We need a small support that reaches out from a steel frame wall to hold a plastic body panel. Take the axis of the panel's M5 screw, at the level where its bracket rests, as the datum.

The frame wall's face is 42 mm inboard of the datum, and the support is welded to it. The panel's inner face is 19 mm outboard; leave a gap, so that the panel does not rattle on steel. The panel's bracket is an angle whose flat foot, 30 mm across and 50 mm long, rests on top and is screwed from above. Once the panel is on, nobody can reach underneath with a spanner.

Someone may lean on the panel: allow 200 N downward at the screw. The machine works in rain. One machine has six, so 1,200 a year.

A flat tab is enough. It is 44 mm wide and runs from the frame wall to 14 mm past the screw, so it stops 5 mm short of the panel. With 200 N at the screw, the weld line sees 200 × 42 = 8,400 N·mm. In 5 mm plate the section modulus is 183 mm³, which gives 46 MPa against a yield of 235.

The thickness also gives the M5 screw a thread as long as its diameter. It is tapped straight into the plate, so no nut has to be held or welded.

S235 welds to the frame and is powder coated with it. Laser cutting makes the outline and the hole in one go; the two outer corners are rounded to 5 mm.

CAD program (CadQuery, mm):

```python
"""Outrigger."""

import cadquery as cq

SHEET = 3
PLATE = 5
HALF_W = 315
PANEL_T = 4
INNER_W = HALF_W - PANEL_T
SIDE_X = 247
SIDE_OUT = SIDE_X + SHEET
BRACKET_REACH = 19

x_in = SIDE_OUT - INNER_W + BRACKET_REACH

tab = (
    cq.Workplane("XY", origin=(x_in, 0, -PLATE))
    .box(14 - x_in, 44, PLATE, centered=(False, True, False))
    .edges("|Z and >X")
    .fillet(5)
    .faces(">Z")
    .workplane(origin=(0, 0, 0))
    .hole(5)
)

result = tab
```
